- Covers the electronics on top of a mobile robot's hull; 25 a year, red.
- Datum: hull's middle at floor level; x across, y to the rear, z up.
- Hull: sides at x = ±158, top edge at z = 385, y = -488 to 480. A round front bowl under the nose reaches y = -568.
- Six 14 mm posts with M6 threads end at z = 529: x = ±136, y = -146, -70 and 70.
- An 80 mm square pedestal with a 150 mm round top passes up at y = -160. Cables inside reach z = 518.
- A flat deck lies at z = 532, y = -112 to 200. Behind it a removable panel, 282 mm wide, bends down 31° at y = 310. Its M4 screws are at x = ±135: y = 216 and 290, and 101 down the slope.
- Camera mount: on a 29.5° slope from y = -365, z = 532. Small screws at x = ±37.5, 148 and 202 down the slope; leads at 92, 156 and 188.
- Dry weather, knocks by hand.

This is a cover more than a metre long, made 25 times a year. Vacuum forming needs only one cheap tool, so I form it from ABS, then rout, drill and paint it. Forming thins the sheet: inside a clamp frame 50 mm clear of the tool all round, 0.48 m² stretches to about 0.77 m². A 5 mm sheet, blown up before the tool rises into it so that it thins evenly, leaves about the 3 mm that is drawn. Forming asks for draft and round edges: the walls lean in 3° and the roof's edges have an 8 mm radius.

The outline follows the hull's sides and runs forward in an arc to y = -573, just over the front bowl. The roof is flat at z = 532 for the deck, with slopes of 29.5° and 31° for camera mount and panel. Two scoops, each with a round bead, are sunk into the hood.

One opening, 256 mm wide from y = -330 to 400, lets the shell drop over the pedestal and gives access below the panel. It leaves a rim for the post screws and for six 5.6 mm holes that take threaded inserts. The lower edge stays 0.5 mm above the hull, so the shell rests on its posts. Ahead of the deck the opening stays uncovered, which suits dry weather only.

CAD program (FreeCAD, mm):

```python
"""Shell."""

import math
import FreeCAD as App
import Part
from FreeCAD import Vector

SHEET_R = 3
SIDE_X = 158
HULL_Z0 = 140
HULL_Z1 = 385
BAR_YS = (-70, 70, 340)
POST_X = 136
POST_YS = (-146, *BAR_YS[:2])
SHELL_TOP, SHELL_NOSE, SHELL_NOSE_R, SHELL_TAIL, SHELL_WALL, SHELL_DRAFT, SHELL_EDGE, SHELL_GAP = 532, -573, 182, 483, 3, 3, 8, 0.5
HOOD_Y, HOOD_SLOPE, REAR_Y, REAR_SLOPE = -365, 29.5, 310, 31
OPENING_X, OPENING_FRONT, OPENING_BACK = 128, -330, 400  # deck and control panel cover it behind the pedestal
SCOOP_AT, SCOOP_TILT, SCOOP_RIM = (-490, 462), 10, 6  # y, z of a point on the scoops' floor
SCOOP = [(52, -25, 6), (190, -25, 6), (190, 50, 6), (96, 47, 50), (52, 8, 20)]  # x, up the floor, corner radius
SCOOP_RIB, SCOOP_RIB_H = ((106, 28), (138, 40)), 3
DOME_Y = -445
FRAME_W = 86
FRAME_FROM = 118
FRAME_TO = 214
FRAME_RIM = 11
PANEL_Y = 202
PANEL_SCREW_X = 135
INSERT_D = 5.6
CLEARANCE = {2.5: 2.9, 3: 3.4, 4: 4.5, 5: 5.5, 6: 6.6, 8: 9, 10: 11}


def cos(degrees):
    return math.cos(math.radians(degrees))


def sin(degrees):
    return math.sin(math.radians(degrees))


def tan(degrees):
    return math.tan(math.radians(degrees))


def at(x, y, z=0, tilt=0):
    """A place, tilted about x."""
    return App.Placement(Vector(x, y, z), App.Rotation(Vector(1, 0, 0), tilt))


def arc(x, y, r, start, end):
    """An arc about (x, y), between two angles."""
    return Part.Arc(*[Vector(x + r * cos(a), y + r * sin(a), 0) for a in (start, (start + end) / 2, end)])


def joined(arcs):
    """A closed wire of these arcs, with straight lines between those that do not touch."""
    edges = []
    for this, after in zip(arcs, arcs[1:] + arcs[:1]):
        edges.append(this.toShape())
        if this.EndPoint.distanceToPoint(after.StartPoint) > 1e-5:
            edges.append(Part.LineSegment(this.EndPoint, after.StartPoint).toShape())
    return Part.Wire(edges)


def rounded(corners, grow=0):
    """A convex outline from its corners (x, y, radius), counterclockwise, moved out by grow."""
    arcs = []
    for before, (x, y, r), after in zip(corners[-1:] + corners[:-1], corners, corners[1:] + corners[:1]):
        start = math.degrees(math.atan2(y - before[1], x - before[0])) - 90
        turn = (math.degrees(math.atan2(after[1] - y, after[0] - x)) - 90 - start) % 360
        middle, back = start + turn / 2, r / cos(turn / 2)
        arcs.append(arc(x - back * cos(middle), y - back * sin(middle), r + grow, start, start + turn))
    return joined(arcs)


def drills(places, d, deep):
    """Cutters for holes that go down along -z of their places."""
    return [Part.makeCylinder(d / 2, deep + 0.3, Vector(0, 0, -deep)).transformed(place.toMatrix()) for place in places]


FLIP = at(0, 0, 0, 180)
HOOD = at(0, HOOD_Y, SHELL_TOP, HOOD_SLOPE)  # its -y runs down the hood
REAR = at(0, REAR_Y, SHELL_TOP, -REAR_SLOPE)  # its y runs down the rear
SCOOP_FLOOR = at(0, *SCOOP_AT, SCOOP_TILT)
PANEL_BEND = SHEET_R * tan(REAR_SLOPE / 2)
FRAME_FEET = [at(side * (FRAME_W - FRAME_RIM) / 2, -down) * FLIP for side in (-1, 1) for down in (FRAME_FROM + 30, FRAME_TO - 12)]
ANTENNA_AT, EYE_AT, LEAD_AT = FRAME_TO - 26, FRAME_FROM + 38, (HOOD_Y - DOME_Y) / cos(HOOD_SLOPE)
SHELL_SCREWS = drills([at(side * POST_X, y, SHELL_TOP) for y in POST_YS for side in (-1, 1)], CLEARANCE[6], SHELL_WALL + 1)
SHELL_MOUNT_SCREWS = drills([HOOD * p * at(0, 0, SHELL_WALL) for p in FRAME_FEET], CLEARANCE[3], SHELL_WALL + 0.5)
SHELL_LEADS = drills([HOOD * at(0, -down) for down in (LEAD_AT, EYE_AT, ANTENNA_AT)], 12, SHELL_WALL + 1)
SHELL_INSERTS = drills([at(side * PANEL_SCREW_X, PANEL_Y + y, SHELL_TOP) for y in (14, 88) for side in (-1, 1)]
                       + [REAR * at(side * PANEL_SCREW_X, PANEL_BEND + 100) for side in (-1, 1)], INSERT_D, SHELL_WALL + 1)


def scoop(inset, side):
    """What is taken out of the hood for the scoop at this side: a sloping floor under a drafted brow."""
    lean, high = 20, 50
    grow = inset * tan(45 - lean / 2)
    top = rounded(SCOOP, grow + high * tan(lean)).translated(Vector(0, 0, high))
    cutter = Part.makeLoft([rounded(SCOOP, grow), top], True, True)
    cutter = cutter.makeFillet(4 + inset, [e for e in cutter.Edges if e.CenterOfMass.z < 0.01])
    if side < 0:
        cutter = cutter.mirror(Vector(0, 0, 0), Vector(1, 0, 0))
    return cutter.transformed((SCOOP_FLOOR * at(0, 0, -inset)).toMatrix())


def scoop_rib(inset, side):
    """A round bead on the floor of the scoop at this side."""
    (x0, y0), (x1, y1), r = *SCOOP_RIB, SHELL_WALL + SCOOP_RIB_H - inset
    turn = App.Rotation(Vector(0, 0, 1), side * math.degrees(math.atan2(y1 - y0, x1 - x0)))
    axis = SCOOP_FLOOR * App.Placement(Vector(side * (x0 + x1) / 2, (y0 + y1) / 2, -SHELL_WALL), turn)
    half, s = math.dist(*SCOOP_RIB) / 2, r * sin(45)
    profile = Part.Wire([
        Part.LineSegment(Vector(-half - r, 0, 0), Vector(half + r, 0, 0)).toShape(),
        Part.Arc(Vector(half + r, 0, 0), Vector(half + s, 0, -s), Vector(half, 0, -r)).toShape(),
        Part.LineSegment(Vector(half, 0, -r), Vector(-half, 0, -r)).toShape(),
        Part.Arc(Vector(-half, 0, -r), Vector(-half - s, 0, -s), Vector(-half - r, 0, 0)).toShape(),
    ])
    rib = Part.Face(profile).revolve(Vector(0, 0, 0), Vector(1, 0, 0), 360)
    return rib.transformed(axis.toMatrix())


def shell_plan(inset):
    """The shell's outline from above, moved in by inset."""
    front, rear = 50, 16  # corner radii
    nose_y = SHELL_NOSE + SHELL_NOSE_R
    x = SIDE_X - front
    down = math.sqrt((SHELL_NOSE_R - front) ** 2 - x ** 2)
    a = math.degrees(math.atan2(down, x))
    return joined([
        arc(0, nose_y, SHELL_NOSE_R - inset, a - 180, -a),
        arc(x, nose_y - down, front - inset, -a, 0),
        arc(SIDE_X - rear, SHELL_TAIL - rear, rear - inset, 0, 90),
        arc(rear - SIDE_X, SHELL_TAIL - rear, rear - inset, 90, 180),
        arc(-x, nose_y - down, front - inset, 180, 180 + a),
    ])


def shell_body(inset):
    """The shell as a solid: its outside, or with inset the room in it."""
    scoops, ribs = [scoop(inset, side) for side in (1, -1)], [scoop_rib(inset, side) for side in (1, -1)]
    high = SHELL_TOP - HULL_Z1 + 10
    body = Part.makeLoft([
        shell_plan(inset).translated(Vector(0, 0, HULL_Z1)),
        shell_plan(inset + high * tan(SHELL_DRAFT)).translated(Vector(0, 0, HULL_Z1 + high)),
    ], True, True)

    # the side view, as (y, z); only its two upper corners lie within the shell
    side = rounded([(HOOD_Y - 300, HULL_Z0, 20), (REAR_Y + 300, HULL_Z0, 20), (REAR_Y + 300, SHELL_TOP - 300 * tan(REAR_SLOPE), 20),
                    (REAR_Y, SHELL_TOP, 20), (HOOD_Y, SHELL_TOP, 20), (HOOD_Y - 300, SHELL_TOP - 300 * tan(HOOD_SLOPE), 20)], -inset)
    across = App.Placement(Vector(-2 * SIDE_X, 0, 0), App.Rotation(Vector(1, 1, 1), 120))
    body = body.common(Part.Face(side).extrude(Vector(0, 0, 4 * SIDE_X)).transformed(across.toMatrix())).Solids[0]

    # the edges between roof and walls, without those that run across the roof
    edges = [e for e in body.Edges if e.BoundBox.ZMin > HULL_Z1 + 5
             and not (abs(e.CenterOfMass.x) < 1 and HOOD_Y - 50 < e.CenterOfMass.y < REAR_Y + 50)]
    hull = body.makeFillet(SHELL_EDGE - inset, edges)

    body = hull.cut(scoops).Solids[0]
    # the scoops' rims lie both on the hull's skin and on the scoops'
    skins = [hull.Shells[0], Part.Compound([s.Shells[0] for s in scoops])]
    rims = []
    for e in body.Edges:
        middle = Part.Vertex(e.valueAt((e.FirstParameter + e.LastParameter) / 2))
        if all(skin.distToShape(middle)[0] < 0.01 for skin in skins):
            rims.append(e)
    body = body.makeFillet(SCOOP_RIM - inset, rims)
    return body.fuse(ribs)


def shell_opening():
    return Part.Face(rounded([(-OPENING_X, OPENING_FRONT, OPENING_X - 4), (OPENING_X, OPENING_FRONT, OPENING_X - 4),
                              (OPENING_X, OPENING_BACK, 10), (-OPENING_X, OPENING_BACK, 10)]))


outside, room, opening = shell_body(0), shell_body(SHELL_WALL), shell_opening()
shell = outside.cut(room)
deep = (OPENING_BACK - REAR_Y) * tan(REAR_SLOPE) + 2 * SHELL_WALL
shell = shell.cut(opening.translated(Vector(0, 0, SHELL_TOP - deep)).extrude(Vector(0, 0, 2 * deep)))
# it rests on its posts, clear of the hull's plates
shell = shell.cut(Part.makeBox(4 * SIDE_X, 1400, 10 + SHELL_GAP, Vector(-2 * SIDE_X, -700, HULL_Z1 - 10)))
shell = shell.cut(SHELL_SCREWS + SHELL_MOUNT_SCREWS + SHELL_LEADS + SHELL_INSERTS)

result = shell
Part.show(result)
```
